This plate closes the back of a hollow robot motor, holds the rotor's rear bearing and carries the brake. Datum: motor axis and the housing's rear face; angles anticlockwise from behind.

- Housing: 89 mm outside, bore 70.05 mm.
- Bearing 25 x 37 x 7. Its front face lies 2 mm inside the housing, and its outer ring is bonded.
- The brake, 89 mm outside, seats 6.5 mm behind the housing's face and is centred by a 40.04 mm recess.
- On an 80 mm circle, M3 screws pass through: brake at 60, 180 and 300°, motor bolts at 45, 135, 225 and 315°, earth screw at 22°.
- The motor's leads, in a 4.5 mm sleeve, pass at 0°, 30 mm from the axis.
- Rotor at 5000 rpm, with an air gap of 0.6 mm. The brake holds 1.5 N m.
- 20 a year.

With a 0.6 mm air gap, the bearing must run true to the housing. I turn the plate from 6061 and cut the 70 mm housing spigot and the 37.03 mm bearing seat in one chucking, so their error is the lathe's alone. The 40 mm spigot for the brake follows in the second chucking.

The flange is 6.5 mm thick. The bearing is 7 mm wide, so its seat runs on into the 2 mm housing spigot and leaves a 1.5 mm shoulder depth in the flange. The brake's spigot adds 1.5 mm behind that shoulder. A 34 mm bore passes the 25 mm shaft with room.

Eight 3.4 mm holes take the screws. The lead hole lies between bearing seat and spigot, with metal on both sides. The brake's 1.5 N m is trifling for three M3 screws on an 80 mm circle.

The part in FreeCAD (millimetres):

```python
"""Large end plate. z runs forward along the motor axis, and the housing's rear face lies at z = -69.5; 0° is along +x."""

import math
import FreeCAD as App
import Part
from FreeCAD import Vector

CLEAR = 3.4  # ISO 273 medium
LEAD_IN = 0.4  # chamfer of turned edges
SLIP = 0.03  # play of a bearing ring that is bonded, and of what slides onto a shaft
BRAKE_PILOT = 1.5

od = 89
stator = 70
back = -69.5
plate = 6.5
rear = 80
pcd = 80
earth = 22
bearing = (25, 37, 7)
lead = 30
lead_d = 4.5

plate_back = back - plate
bearing_back = plate_back + 1.5
inner = bearing_back + bearing[2]
start = plate_back - BRAKE_PILOT
brake_pilot = bearing[1] + 3


def circle(pcd, count, start=0):
    """Places on the plate's rear face, with angles counted clockwise about +z."""
    angles = [math.radians(-start - 360 * k / count) for k in range(count)]
    return [Vector(pcd / 2 * math.cos(a), pcd / 2 * math.sin(a), plate_back) for a in angles]


def turn(points):
    """Revolves a turned piece."""
    corners = [Vector(r, 0, z) for r, z in points]
    face = Part.Face(Part.makePolygon(corners + corners[:1]))
    return face.revolve(Vector(0, 0, 0), Vector(0, 0, 1), 360)


def drill(places, d, depth):
    return [Part.makeCylinder(d / 2, depth, p) for p in places]


pilot_r = brake_pilot / 2
plate_r = od / 2
stator_r = stator / 2
bore_r = (bearing[1] - 3) / 2
seat_r = (bearing[1] + SLIP) / 2

outside = [
    (pilot_r - LEAD_IN, start),
    (pilot_r, start + LEAD_IN),
    (pilot_r, plate_back),
    (plate_r - LEAD_IN, plate_back),
    (plate_r, plate_back + LEAD_IN),
    (plate_r, back - LEAD_IN),
    (plate_r - LEAD_IN, back),
    (stator_r, back),
    (stator_r, inner - LEAD_IN),
    (stator_r - LEAD_IN, inner),
]
bore = [
    (bore_r + LEAD_IN, start),
    (bore_r, start + LEAD_IN),
    (bore_r, bearing_back - LEAD_IN),
    (bore_r + LEAD_IN, bearing_back),
    (seat_r, bearing_back),
    (seat_r, inner - LEAD_IN),
    (seat_r + LEAD_IN, inner),
]

rear_spots = circle(rear, 4, 45)
brake_spots = circle(pcd, 3, 60)
# Of the motor's earth screw, which passes brake and end plate and bites in the housing.
earth_spot = circle(pcd, 1, earth)

holes = drill(brake_spots + earth_spot + rear_spots, CLEAR, plate)
holes += drill([Vector(lead, 0, plate_back)], lead_d, bearing[2] + 1.5)

result = turn(outside + bore[::-1]).cut(holes)
Part.show(result)
```
